This is the front half of a robot's long skirt, a cover that carries no structure but gets knocked by chairs and wiped daily. We build 200 a year.

Heights are above the floor, the rest from the hem's middle. The styled outside is fixed. Half width and forward reach are 274 and 272 mm at 110 high, 245 and 236 at 445, 170 and 130 at 785, 103 and 23 at 1,020. It runs from 20 to 1,056 mm. The rear half meets it in a plane that starts 84 mm forward at the floor and leans back 6 degrees.

On the centre line it takes two M16 sensors at 122 and 150 mm, a sensor housing 31.7 mm across at 854 mm, and an M22 push button at 892 mm. A loudspeaker stands behind it at 985 mm. Mounts with 3.8 mm locating pips are bonded inside near the hem.

A shell over a metre high at 200 a year does not repay an injection mould, so it is vacuum formed from ABS, which is tough against chairs and takes paint. The wall is 2.8 mm.

The half is widest at the joint plane and narrows away from it, with 2 degrees of draft on the sides, so it comes off a one-piece tool. The forming flange is cut off along the joint; the cutter takes 0.7 mm of the wall with it, and the outline allows for that.

Holes are drilled with a little play: 16.5 mm for the sensors, 22.5 mm for the button and 32 mm for the housing. A 40 mm opening lets the loudspeaker's sound through.

The inside has no edges from which to measure a mount's place. Blind dimples, 4 mm across and 0.6 mm deep, are drilled from within for the pips. With the drill's point they leave about 1 mm of wall, and do not show outside.

CAD program (build123d, mm):

```python
"""Skirt front."""

import math
from bisect import bisect
from functools import cache
from itertools import pairwise
from build123d import *

HEM_Z, SKIRT_TOP, SKIRT_WALL = 20, 1056, 2.8
SKIRT = [(-10, 270, -268, 272), (110, 274, -272, 276), (275, 266, -262, 274), (445, 245, -236, 263), (615, 214, -192, 237),
         (785, 170, -130, 193), (880, 140, -84, 164), (960, 115, -43, 135), (1020, 103, -23, 122), (1086, 99, -17, 119)]
SKIRT_LEVELS = [SKIRT[0][0] + (SKIRT[-1][0] - SKIRT[0][0]) * k / 30 for k in range(31)]
SKIRT_FULL, SKIRT_PROW = (2.0, 2.7), 0.09  # how full a section is in front and behind (2 is an ellipse), and how far its front draws in
SEAM_Y, SEAM_LEAN, SKIRT_DRAFT = -84, 6, 2
SEAM = Plane((0, SEAM_Y, 0), (-1, 0, 0), Vector(0, 1, 0).rotate(Axis.X, -SEAM_LEAN))
SEAM_LAND = 0.7  # what the cutter takes off the wall with the forming flange
REAR_WALL_OVER = 0.03  # the rear half forms a little full from its stock sheet, so its fittings seat so much further out
DIMPLE = (4, 0.6)
CHASSIS_Z = 70
CHASSIS_T = 3
FLOOR = CHASSIS_Z + CHASSIS_T
SPEAKER_Z = 985
BUTTON_Z, DISH_SENSOR_Z, SONAR_Z = 892, 854, (122, 150)
POD_HOLE = 32
STOP_Z, POWER_Z, CHARGE_Z, RELEASE_X = 765, 710, 650, 60  # on the back
REAR_SONARS, REAR_SONAR_PITCH = range(-2, 3), 68  # a row low on the back; 300 behind it, their cones of 30 degrees cover more than the robot's width without a gap
COVER = [(0, 999), (55, 992), (88, 970), (108, 925), (111, 880), (96, 845), (50, 832), (0, 830)]  # half the opening under the waist: x, and up the seam plane
HATCH = (230, 450, 36)
HATCH_V = 401


def blend(rows, marks, s):
    """The row at s, on curves that pass through the given rows at their marks and never overshoot them."""
    steps = [b - a for a, b in pairwise(marks)]
    rates = [[(v - u) / h for u, v in zip(a, b)] for (a, b), h in zip(pairwise(rows), steps)]
    slopes = [rates[0], *([2 * p * q / (p + q) if p * q > 0 else 0 for p, q in zip(a, b)] for a, b in pairwise(rates)), rates[-1]]
    k = min(max(bisect(marks, s) - 1, 0), len(steps) - 1)
    t, h = (s - marks[k]) / steps[k], steps[k]
    return [(1 + 2 * t) * (1 - t) ** 2 * a + t * (1 - t) ** 2 * h * p + t * t * (3 - 2 * t) * b + t * t * (t - 1) * h * q
            for a, b, p, q in zip(rows[k], rows[k + 1], slopes[k], slopes[k + 1])]


def oval(turn, full):
    """A point of the unit oval of that fullness."""
    c, s = math.cos(turn), math.sin(turn)
    r = (abs(c) ** full + abs(s) ** full) ** (-1 / full)
    return r * c, r * s


def middle(ring):
    return sum(ring, Vector()) / len(ring)


def sunk(rings, depth, closed):
    """The rings moved in by depth, square to their surface; the first and the last stay flat."""
    count, last = len(rings[0]), len(rings) - 1

    def normal(i, k):
        a, b = ((k - 1) % count, (k + 1) % count) if closed else (max(k - 1, 0), min(k + 1, count - 1))
        return (rings[i][b] - rings[i][a]).cross(rings[min(i + 1, last)][k] - rings[max(i - 1, 0)][k]).normalized()

    way = depth * math.copysign(1, normal(last // 2, count // 2).dot(middle(rings[last // 2]) - rings[last // 2][count // 2]))
    out = [[p + normal(i, k) * way for k, p in enumerate(ring)] for i, ring in enumerate(rings)]
    for i in (0, last):
        centre, level = middle(rings[i]), middle(out[i])
        flat = (rings[i][0] - centre).cross(rings[i][count // 4] - centre).normalized()
        out[i] = [p - flat * (p - level).dot(flat) for p in out[i]]
    return out


def hull(rings, depth=0, closed=True, span=0):
    """A smooth solid through the rings, or the one that lies depth inside it. An open ring is shut by a straight line.
    A body with sharp bends is lofted in lengths of span rings."""
    wires = []
    for ring in sunk(rings, depth, closed) if depth else rings:
        if closed:
            step, twice = len(ring) // 4, ring * 2
            way = [(twice[k + 1] - twice[k - 1]) * (2 / 3) - (twice[k + 2] - twice[k - 2]) / 12 for k in range(0, len(ring) + 1, step)]
            wires.append(Wire([Edge.make_spline(twice[q * step:(q + 1) * step + 1], way[q:q + 2], parameters=list(range(step + 1)), scale=False) for q in range(4)]))
        else:
            wires.append(Wire([Edge.make_spline(ring, parameters=list(range(len(ring)))), Edge.make_line(ring[-1], ring[0])]))
    if not span:
        return Solid.make_loft(wires)
    sides = [face for k in range(0, len(wires) - 1, span) for face in Shell.make_loft(wires[k:k + span + 1]).faces()]
    return Solid(Shell([Face(wires[0]), *sides, Face(wires[-1])]))


def seam_y(z):
    return SEAM_Y + z * math.tan(math.radians(SEAM_LEAN))


def skirt_point(z, turn, side):
    """A point of the front (side -1) or rear (1) half; turn runs from the left seam (0) to the right one (pi)."""
    _, half, front, rear = blend(SKIRT, [r[0] for r in SKIRT], z)
    deep = abs((rear if side > 0 else front) - seam_y(z))
    c, s = oval(turn, SKIRT_FULL[side > 0])
    return Vector((half - math.tan(math.radians(SKIRT_DRAFT)) * deep * s) * c * (1 - SKIRT_PROW * s * s * (side < 0)), seam_y(z) + side * deep * s, z)


@cache
def skirt_body(side, depth=0):
    """One half of the skirt as a solid; it runs past the hem, the top and the seam."""
    return hull([[skirt_point(z, math.pi * k / 28, side) for k in range(-1, 30)] for z in SKIRT_LEVELS], depth, closed=False)


def facing(origin, way, across=None):
    """The place at origin whose z points that way."""
    way = Vector(way).normalized()
    return Plane(origin, across or ((0, 1, 0) if abs(way.X) > 0.9 else (1, 0, 0)), way).location


def block(x0, x1, y0, y1, z0, z1):
    return Solid.make_box(x1 - x0, y1 - y0, z1 - z0, Plane((x0, y0, z0)))


def skirt_normal(z, turn, side):
    along, up = skirt_point(z, turn + 0.01, side) - skirt_point(z, turn - 0.01, side), skirt_point(z + 1, turn, side) - skirt_point(z - 1, turn, side)
    return along.cross(up).normalized() * side


def skirt_turn(x, z, side):
    """The turn at which that half reaches x."""
    turn = math.pi / 2
    for _ in range(60):
        turn += (skirt_point(z, turn, side).X - x) / 300
    return turn


def skirt_seat(z, side, flange, nut, hole, x=0):
    """Where a round fitting's flange comes to lie on the skirt, and how far behind it its nut does."""
    turn, half = skirt_turn(x, z, side), blend(SKIRT, [r[0] for r in SKIRT], z)[1]
    centre, normal = skirt_point(z, turn, side), skirt_normal(z, turn, side)
    outer, inner = [], []
    for i in range(-16, 17):
        for k in range(-16 if x else 0, 17):
            p = skirt_point(z + i, turn + k / half, side) - centre
            high = p.dot(normal)
            reach = (p - normal * high).length
            outer += [high] * (hole / 2 - 0.5 <= reach <= flange / 2 + 0.3)
            inner += [high] * (hole / 2 - 0.5 <= reach <= nut / 2 + 0.3)
    seat = max(outer) + REAR_WALL_OVER * (side > 0)
    return facing(centre + normal * seat, normal, normal.cross(Vector(0, 0, side))), seat - min(inner) + SKIRT_WALL


def inside_skirt(z, degrees, side, depth=0):
    """The point that lies depth off the inside of that half, so many degrees round from the left seam."""
    turn = math.radians(degrees)
    out = Vector(*tuple(skirt_normal(z, turn, side))[:2])
    return skirt_point(z, turn, side) - out * ((SKIRT_WALL + depth) / out.dot(out))


def skirt_dimples(*spots):
    """The dimples of one mount, at z, degrees and side: each with its side, all drilled the same way."""
    way = sum((skirt_normal(z, math.radians(degrees), side) for z, degrees, side in spots), Vector())
    return [(spot[2], Plane(inside_skirt(*spot), z_dir=way)) for spot in spots]


def dimple(at, play=0):
    """What the drill takes out of a wall at that plane; with play, the pip that stands in it."""
    r, deep = (DIMPLE[0] - play) / 2, DIMPLE[1] - play / 2
    with BuildPart() as point:
        with BuildSketch(Plane.XZ):
            Polygon((0, -1.5), (r, -1.5), (r, deep), (0, deep + 0.6 * r), align=None)
        revolve(axis=Axis.Z)
    return point.part.moved(at.location)


FITTINGS = {"button": (BUTTON_Z, -1, 25, 28, 22.5, 0, 34), "sonar low": (SONAR_Z[0], -1, 20, 22, 16.5, 0, 20), "sonar high": (SONAR_Z[1], -1, 20, 22, 16.5, 0, 20),
            **{f"rear sonar {k}": (SONAR_Z[0], 1, 20, 22, 16.5, k * REAR_SONAR_PITCH, 20) for k in REAR_SONARS},
            "stop": (STOP_Z, 1, 29.5, 28, 22.5, 0, 47), "power": (POWER_Z, 1, 25, 28, 22.5, 0, 34), "release": (STOP_Z, 1, 25, 28, 22.5, RELEASE_X, 34),
            "charge": (CHARGE_Z, 1, 20, 22, 16.5, 0, 22)}
SEATS = {name: skirt_seat(*sizes[:6]) for name, sizes in FITTINGS.items()}
POD = Plane(skirt_point(DISH_SENSOR_Z, math.pi / 2, -1), (1, 0, 0), -SEAM.z_dir)
PIP_Z = FLOOR + 24
DIMPLES = {"front": skirt_dimples((PIP_Z, 80, -1), (PIP_Z, 100, -1)), "left": skirt_dimples((PIP_Z, 6, -1), (PIP_Z, 3, 1)), "right": skirt_dimples((PIP_Z, 174, -1), (PIP_Z, 177, 1)),
           "rear left": skirt_dimples((PIP_Z, 40, 1), (PIP_Z, 50, 1)), "rear right": skirt_dimples((PIP_Z, 140, 1), (PIP_Z, 130, 1)),
           "hinge": skirt_dimples((320, 122, 1), (420, 123, 1)), "keep": skirt_dimples((340, 62, 1), (400, 61, 1)),
           "cover left": skirt_dimples((860, 39, 1), (905, 32, 1)), "cover right": skirt_dimples((860, 141, 1), (905, 148, 1))}
SOUND_HOLE, SOUND_AT = 40, SEAM.to_local_coords(skirt_point(SPEAKER_Z, math.pi / 2, -1)).Y


def hatch_prism(grow):
    with BuildPart() as prism:
        with BuildSketch(SEAM.offset(150)):
            with Locations((0, HATCH_V)):
                RectangleRounded(HATCH[0] + 2 * grow, HATCH[1] + 2 * grow, HATCH[2] + grow)
        extrude(amount=300)
    return prism.part


def whole_edge(half, grow):
    """A smooth closed edge from the points of its left half, top down; grown outward by grow."""
    edge = Edge.make_spline([Vector(x, y) for x, y in half + [(-x, y) for x, y in half[-2:0:-1]]], periodic=True)
    return Edge.make_spline([edge @ (k / 48) + (edge % (k / 48)).rotate(Axis.Z, 90) * grow for k in range(48)], periodic=True)


def cover_prism(grow):
    with BuildPart() as prism:
        with BuildSketch(SEAM.offset(30)):
            make_face([whole_edge(COVER, grow)])
        extrude(amount=200)
    return prism.part


def squared(part):
    """In the own frame of skirt and hatch, which lies square to the seam."""
    with BuildPart() as piece:
        add(part, rotation=(SEAM_LEAN, 0, 0))
    return piece.part


def seam_edge(hand):
    """The left (1) or right (-1) edge of a half, in the seam's plane."""
    rim = [skirt_point(z, 0, 1) for z in range(HEM_Z - 28, SKIRT_TOP + 33, 12)]
    return Edge.make_spline([SEAM.to_local_coords(Vector(hand * (p.X - SEAM_LAND), p.Y, p.Z)) for p in rim])


side = -1

left, right = seam_edge(1), seam_edge(-1)
with BuildPart() as half:
    with BuildSketch(SEAM):
        make_face([left, right, Edge.make_line(left @ 0, right @ 0), Edge.make_line(left @ 1, right @ 1)])
    extrude(amount=side * 400)
    add(skirt_body(side), mode=Mode.INTERSECT)
    add(block(-300, 300, -300, 300, HEM_Z, SKIRT_TOP), mode=Mode.INTERSECT)
    add(skirt_body(side, SKIRT_WALL), mode=Mode.SUBTRACT)
    for name, (_, on, _, _, hole, *_) in FITTINGS.items():
        if on == side:
            with Locations(SEATS[name][0]):
                Cylinder(hole / 2, 24, mode=Mode.SUBTRACT)
    add([dimple(at) for mount in DIMPLES.values() for on, at in mount if on == side], mode=Mode.SUBTRACT)
    if side > 0:
        add([hatch_prism(0), cover_prism(0)], mode=Mode.SUBTRACT)
    else:
        with Locations(POD):
            Cylinder(POD_HOLE / 2, 40, mode=Mode.SUBTRACT)
        with BuildSketch(SEAM):  # lets the speaker's sound through
            with Locations((0, SOUND_AT)):
                Circle(SOUND_HOLE / 2)
        extrude(amount=-120, mode=Mode.SUBTRACT)

result = squared(half.part)
```
